Design the fixed upright spindle on which a lifting arm turns without end. Heights count from its lower end. At 245 mm it bolts up under a carriage, against 3 mm levelling washers, with four M16 on a 92 mm square. A brake disc, 8 mm thick with a 70.2 mm bore and six M6 on an 86 mm circle, has its underside at 183 mm. Taper roller bearings sit at 154 to 171 mm (bore 55) and 52 to 71 mm (bore 40); a 12 mm seal ring fills the space from the upper one to the disc. Two M40 × 1.5 slotted nuts and a tab washer set the bearings from below. A rotary air union, 26 mm bore and 30 mm long, is centred at 15.5 mm. An M16 × 1.5 screw plug with a 30 mm washer closes the air bore at the lower end and keeps the union on. Air enters at the top by G1/2 and leaves through the union and a G1/4 side outlet above the disc. The arm puts 2.2 kNm of bending on the spindle, reversing as it slews.

Reversing bending decides this part. It is turned in one piece with its flange from 170 mm bar of quenched and tempered 42CrMo4. A flange welded to the 62 mm neck would put a stress range of about 190 MPa on the weld.

The highest nominal stress is at the 55 mm bearing seat: 2.2 kNm / 16,250 mm³ = 135 MPa. Its root has a 3 mm radius, and both ends of the neck have 6 mm.

Below a 100 mm collar the diameters step down, so disc, seal ring and bearings all go on from below. The disc centres on a 70 mm land and is screwed up against the collar. The flange is milled to 124 mm square, which leaves 16 mm from the bolt centres to the edge.

A 14.5 mm bore carries the air. At the top it is drilled 19 mm wide for the G1/2 thread, whose core may be 19.17 mm at most: a 19.5 mm drill would overstep that by 0.33 mm. An 8 mm cross hole opens between two O-ring grooves in the tail, and a keyway in the M40 thread holds the tab washer.

The part in build123d (millimetres):

```python
"""Shoulder spindle. The solid stands with its lower end on z = 0; the heights below, such as DISC_Z, count from 964 mm under that end."""

import math
from build123d import *

CLEAR = {4: 4.5, 5: 5.5, 6: 6.6, 8: 9, 10: 11, 12: 13, 16: 17.5}
M16_WASHER = (17, 30, 3)
M5 = (5, 0.8)
G18 = (9.73, 0.907)
G14 = (13.16, 1.337)
G12 = (20.96, 1.814)
M16_FINE = (16, 1.5)
FRAME_Z = 1224
DECK_T = 12
STUD_PITCH = 92
FLANGE_SIDE, FLANGE_T, FLANGE_D = 124, 15, 164
FLANGE_TOP = FRAME_Z - DECK_T - M16_WASHER[2]
NECK_D, NECK_ROOT, SEAT_ROOT = 62, 6, 3
DISC_T = 8
DISC_Z = 1147
DISC_FACE_D, DISC_FACE_T, DISC_PILOT, DISC_PCD = 100, 8, 70, 86  # the disc is screwed under a collar of the spindle
NECK_Z = (DISC_Z + DISC_T + DISC_FACE_T, FLANGE_TOP - FLANGE_T)
B32911 = (55, 80, 17, 14)
B32008 = (40, 68, 19, 14.5)
UPPER_CUP_Z, LOWER_CUP_Z = 1118, 1035
TIGHT = 0.02
KM8 = (40, 58, 9)
KEYWAY_W = 6
KEYWAY_DEEP = 3
KEYWAY_L = 17
UNION_L = 30
TAIL_D = 26
TAIL_Z = 964
TAIL_L = UNION_L + 1
UNION_Z = TAIL_Z + TAIL_L / 2
GLAND_DEEP = 1.6
GLAND_W = 2.8
GLAND_OFF = 10
RING_WAY_W = 9
CROSS_HOLE = 8
TOP_BORE = 19  # tapping drill for G1/2, whose core may be 19.17 at most
TOP_BORE_L = 22
TAIL_BORE = 14.5
NIPPLE_Z = sum(NECK_Z) / 2
X, Y, Z = Vector(1, 0, 0), Vector(0, 1, 0), Vector(0, 0, 1)
BOTH = (-1, 1)
CORNERS = [(a, b) for a in BOTH for b in BOTH]


def at(x, y, z, way=Z, side=None):
    """A place whose z points along way and whose x points along side."""
    return Location(Plane((x, y, z), x_dir=side, z_dir=way))


def polar(r, angle):
    return r * math.cos(math.radians(angle)), r * math.sin(math.radians(angle))


def boss(d, start, way, length, mode=Mode.ADD):
    with Locations(at(*start, way)):
        Cylinder(d / 2, length, align=(Align.CENTER, Align.CENTER, Align.MIN), mode=mode)


def hole(d, start, way, length):
    boss(d, start, way, length, Mode.SUBTRACT)


class Radius(float):
    """Rounds a corner of a turned section, in place of a chamfer."""


def contour(points):
    """Radius and height round a turned section, from (diameter, z) or (diameter, z, chamfer)."""
    corners, out = [Vector(p[0] / 2, p[1]) for p in points], []
    for k, (p, here) in enumerate(zip(points, corners)):
        near = (corners[k - 1], corners[(k + 1) % len(points)])
        out += [here + (other - here).normalized() * p[2] for other in near] if len(p) > 2 else [here]
    return [(v.X, v.Y) for v in out]


def section(points):
    rounded = [p for p in points if isinstance(p[-1], Radius)]
    with BuildSketch(Plane.XZ) as half:
        Polygon(*contour([p[:2] if p in rounded else p for p in points]), align=None)
        for d, z, radius in rounded:
            fillet(half.vertices().sort_by_distance((d / 2, z))[0], radius)
    return half.sketch


def groove(d, z, deep=GLAND_DEEP, wide=GLAND_W):
    """Section points of a groove in a shaft of diameter d, upward."""
    return [(d, z - wide / 2), (d - 2 * deep, z - wide / 2), (d - 2 * deep, z + wide / 2), (d, z + wide / 2)]


def air_way(d, z):
    """A ring passage between two O-ring glands."""
    return [groove(d, z - GLAND_OFF), groove(d, z, wide=RING_WAY_W), groove(d, z + GLAND_OFF)]


STUDS = [(a * STUD_PITCH / 2, b * STUD_PITCH / 2) for a, b in CORNERS]
DISC_SCREWS = [polar(DISC_PCD / 2, a) for a in range(30, 360, 60)]


def raised(points, by):
    return [(p[0], p[1] + by, *p[2:]) for p in points]


TAIL_RUN = TAIL_D - 0.06
LOWER_CONE_Z = LOWER_CUP_Z - B32008[2]
TAIL_GROOVES = air_way(TAIL_RUN, UNION_Z)
SHOULDER_SPINDLE = raised([
    (TAIL_BORE, TAIL_Z), (TAIL_RUN, TAIL_Z, 1), *sum(TAIL_GROOVES, []), (TAIL_RUN, TAIL_Z + TAIL_L), (KM8[0], TAIL_Z + TAIL_L, 1.2),
    (KM8[0], LOWER_CONE_Z + 3), (B32008[0] + TIGHT, LOWER_CONE_Z + 4), (B32008[0] + TIGHT, LOWER_CUP_Z + 2), (B32911[0] - 1, LOWER_CUP_Z + 30),
    (B32911[0] - 1, UPPER_CUP_Z - 3), (B32911[0] + TIGHT, UPPER_CUP_Z - 1), (B32911[0] + TIGHT, DISC_Z, Radius(SEAT_ROOT)), (DISC_PILOT, DISC_Z, 0.5),
    (DISC_PILOT, DISC_Z + DISC_T), (DISC_FACE_D, DISC_Z + DISC_T, 0.5), (DISC_FACE_D, NECK_Z[0]), *[(NECK_D, z, Radius(NECK_ROOT)) for z in NECK_Z],
    (FLANGE_D, NECK_Z[1]), (FLANGE_D, FLANGE_TOP, 0.5), (TOP_BORE, FLANGE_TOP), (TOP_BORE, FLANGE_TOP - TOP_BORE_L), (TAIL_BORE, FLANGE_TOP - TOP_BORE_L - 0.9)], -TAIL_Z)
PORT_TAP = 12  # depth of a pipe thread
PORT_DRILL = {M5: 4.2, G18: 8.8, G14: 11.8}


def port(thread, start, way, length, depth):
    hole(thread[0], start, way, length)
    hole(PORT_DRILL[thread], start, way, depth)


def flange_outline():
    with BuildSketch() as s:
        Rectangle(FLANGE_SIDE, FLANGE_SIDE)
    return s.sketch


with BuildPart() as spindle:
    revolve(section(SHOULDER_SPINDLE), Axis.Z)
    extrude(flange_outline(), FLANGE_TOP - TAIL_Z, dir=Z, mode=Mode.INTERSECT)
    for p in STUDS:
        hole(CLEAR[16], (*p, FLANGE_TOP - TAIL_Z), -Z, FLANGE_T)
    for p in DISC_SCREWS:
        hole(6, (*p, NECK_Z[0] - TAIL_Z), -Z, DISC_FACE_T)
    with BuildSketch(Plane(at(0, KM8[0] / 2 - KEYWAY_DEEP, TAIL_L, Y, Z))):
        SlotOverall(2 * KEYWAY_L, KEYWAY_W)
    extrude(amount=KEYWAY_DEEP, mode=Mode.SUBTRACT)
    hole(M16_FINE[0], (0, 0, 0), Z, PORT_TAP)
    hole(G12[0], (0, 0, FLANGE_TOP - TAIL_Z), -Z, PORT_TAP + 2)
    hole(CROSS_HOLE, (0, 0, UNION_Z - TAIL_Z), X, TAIL_D)
    port(G14, (-NECK_D / 2, 0, NIPPLE_Z - TAIL_Z), X, PORT_TAP, NECK_D / 2)

result = spindle.part
```
